The body of a robot's two-finger hand turns on a flange. Datum: the turning axis, on the flange's face; x is across, y to the rear, z up.

- Flange: M4 threads at x ±22; a centring boss, 33 mm across and 6.5 high. The outer ring of the bearing in it, 28 mm across, stands out to z 7. A fixed neck needs 23 mm of bore up to z 12.
- Turning servo, 32 × 51 × 38 mm: output face down at z 12, shaft on the axis, 14 mm from its front end. Four M2.5 threads on 24 × 18 mm. Its rear socket stays reachable.
- Finger pins, 5 mm: x ±21, z 69. The fingers sweep everything behind y −7 above z 50.
- Palm plate on the front: M3 at x ±21, z 57. Servo plate on the rear, at y 18: M3 at x ±23, z 42.
- Two M4 cable clips on the left: y 10, z 17 and 33.
- The wrist's peak is 28 N·m. Damp air.
- 20 a year.

Boss, servo and finger pins must line up, so one piece holds them all. It is milled from 6061-T6, which is light at the arm's end.

The block is 58 × 36 mm and 50 mm high. Only an 11 mm cheek at the front goes on to z 78, which leaves the fingers their space. The servo drops into a pocket from above with 0.2 mm of play. The pocket is open at the back for the socket, and runs up through the cheek's middle. It leaves 3.8 mm of wall in front.

From below come the 33 mm seat for the boss, the 23 mm bore and four sunk screw holes. The servo's screws hold on 2.3 mm of floor.

The two M4 screws to the flange go down deep bores beside the pocket, with their heads at z 22. The wrist's peak pulls each with 28 / (2 × 0.018) = 780 N, well within an M4's preload. Two grooves in front are 1.5 mm deep, which leaves about 2.5 mm of wall behind them.

The part in CadQuery (millimetres):

```python
"""Hand body. Z = 0 is the wrist's axis, 54 mm below the flange's face, which is the brief's datum."""

import cadquery as cq

PITCH = {2: 0.4, 2.5: 0.45, 3: 0.5, 4: 0.7, 5: 0.8, 6: 1, 8: 1.25, 10: 1.5, 12: 1.75}
CORE = {2: 1.6, 2.5: 2.05, 3: 2.5, 4: 3.3, 5: 4.2, 6: 5, 8: 6.8, 10: 8.5, 12: 10.2}
CLEAR = {2: 2.4, 2.5: 2.9, 3: 3.4, 4: 4.5, 5: 5.5, 6: 6.6, 8: 9, 10: 11, 12: 12.5}
CAP_HEAD = {2: 3.8, 2.5: 4.5, 3: 5.5, 4: 7, 5: 8.5, 6: 10, 8: 13}  # ISO 4762
BEARINGS = {"684": (4, 9, 4), "685": (5, 11, 5), "686": (6, 13, 5), "688": (8, 16, 5), "6902": (15, 28, 7), "6805": (25, 37, 7), "6806": (30, 42, 7),
            "6002": (15, 32, 9), "6201": (12, 32, 10), "6204": (20, 47, 14)}
HAND_Z = 45
HAND_FLANGE_T = 9
HAND_TOP = 104
HAND, HAND_SCREW_X, HAND_GROOVE, HAND_HOLE = (58, 36), 22, (11, 2.4, 1.5), dict(x=18, z=88, d=3, depth=4)
ROLL_BEARING_Z = (39, 54)
ROLL_BOSS = 33
ROLL_SERVO = dict(body=(32, 51, 38), axis=14, corner=8, holes=(24, 18), z=66, play=0.2)
CHEEK_T = 11
CHEEK_TOP = 132
FINGER_X = 21
FINGER_Z = 123
PALM_SCREW_Z = 111
CLIP_THREAD = 8
HAND_CLIPS = [(10, 71), (10, 87)]
UP = (0, 0, 1)
DOWN = (0, 0, -1)
BACK = (-1, 0, 0)
NEAR = (0, -1, 0)
FAR = (0, 1, 0)


def tap(work, m, depth):
    """Blind tapped holes: the core hole runs three pitches past the thread."""
    return work.cboreHole(CORE[m], m, depth, depth + 3 * PITCH[m])


def counterbore(work, m, head_depth, depth):
    return work.cboreHole(CLEAR[m], CAP_HEAD[m] + (0.5 if m < 4 else 1), head_depth, depth)


HAND_FLANGE_TOP = HAND_Z + HAND_FLANGE_T
ROLL_TOP = ROLL_BEARING_Z[1] + BEARINGS["6902"][2]
NECK_ROOM = 23
HAND_SCREWS, HAND_SCREW_Z, ROLL_SCREW_Z = [(-HAND_SCREW_X, 0), (HAND_SCREW_X, 0)], HAND_TOP - 28, ROLL_SERVO["z"] - 2.3
CHEEK_Y = CHEEK_T - HAND[1] / 2
PALM_SCREWS, SERVO_PLATE_SCREWS = [(-FINGER_X, PALM_SCREW_Z), (FINGER_X, PALM_SCREW_Z)], [(-23, 96), (23, 96)]


def make_roll_servo_pocket():
    (w, length, _), play = ROLL_SERVO["body"], ROLL_SERVO["play"]
    return (
        cq.Workplane("XY")
        .box(w + 2 * play, length + play, CHEEK_TOP - ROLL_SERVO["z"], centered=(True, False, False))
        .edges("|Z and <Y")
        .fillet(ROLL_SERVO["corner"])
        .translate((0, -ROLL_SERVO["axis"] - play, ROLL_SERVO["z"]))
    )


def make_hand_body():
    """The roll servo drops into a pocket that is open at the back, where its socket is. The front cheek carries the fingers' pins and the palm."""
    hole = HAND_HOLE
    under = cq.Workplane(cq.Plane((0, 0, HAND_FLANGE_TOP), (1, 0, 0), DOWN))
    top = cq.Workplane(cq.Plane((0, 0, HAND_TOP), (1, 0, 0), UP))
    front = cq.Workplane(cq.Plane((0, -HAND[1] / 2, 0), (1, 0, 0), NEAR))
    rear = cq.Workplane(cq.Plane((0, HAND[1] / 2, 0), (-1, 0, 0), FAR))
    side = cq.Workplane(cq.Plane((-HAND[0] / 2, 0, 0), (0, -1, 0), BACK))

    body = cq.Workplane("XY", origin=(0, 0, HAND_FLANGE_TOP)).box(*HAND, CHEEK_TOP - HAND_FLANGE_TOP, centered=(True, True, False))
    behind_cheek = (
        cq.Workplane("XY", origin=(0, CHEEK_Y, HAND_TOP))
        .box(HAND[0], HAND[1] / 2 - CHEEK_Y, CHEEK_TOP - HAND_TOP, centered=(True, False, False))
    )
    body = body.cut(behind_cheek).cut(make_roll_servo_pocket())

    body = body.copyWorkplane(under).pushPoints([(0, 0)]).cboreHole(
        NECK_ROOM, ROLL_BOSS, ROLL_TOP + 0.1 - HAND_FLANGE_TOP, ROLL_SERVO["z"] - HAND_FLANGE_TOP)
    body = counterbore(body.copyWorkplane(under).rarray(*ROLL_SERVO["holes"], 2, 2), 2.5,
                       ROLL_SCREW_Z - HAND_FLANGE_TOP, ROLL_SERVO["z"] - HAND_FLANGE_TOP)
    body = counterbore(body.copyWorkplane(top).pushPoints(HAND_SCREWS), 4, HAND_TOP - HAND_SCREW_Z, HAND_TOP - HAND_FLANGE_TOP)

    grooves = (
        cq.Workplane("XY", origin=(0, -HAND[1] / 2, HAND_FLANGE_TOP))
        .pushPoints([(-HAND_GROOVE[0], 0), (HAND_GROOVE[0], 0)])
        .rect(HAND_GROOVE[1], 2 * HAND_GROOVE[2])
        .extrude(CHEEK_TOP - HAND_FLANGE_TOP)
    )
    body = body.cut(grooves)

    body = body.copyWorkplane(front).pushPoints([(-hole["x"], hole["z"]), (hole["x"], hole["z"])]).hole(hole["d"], hole["depth"])
    body = body.copyWorkplane(front).pushPoints([(-FINGER_X, FINGER_Z), (FINGER_X, FINGER_Z)]).hole(5, CHEEK_T)
    body = body.copyWorkplane(front).pushPoints(PALM_SCREWS).hole(3, CHEEK_T)
    body = tap(body.copyWorkplane(rear).pushPoints(SERVO_PLATE_SCREWS), 3, 6)
    return tap(body.copyWorkplane(side).pushPoints([(-y, z) for y, z in HAND_CLIPS]), 4, CLIP_THREAD)


result = make_hand_body()
```
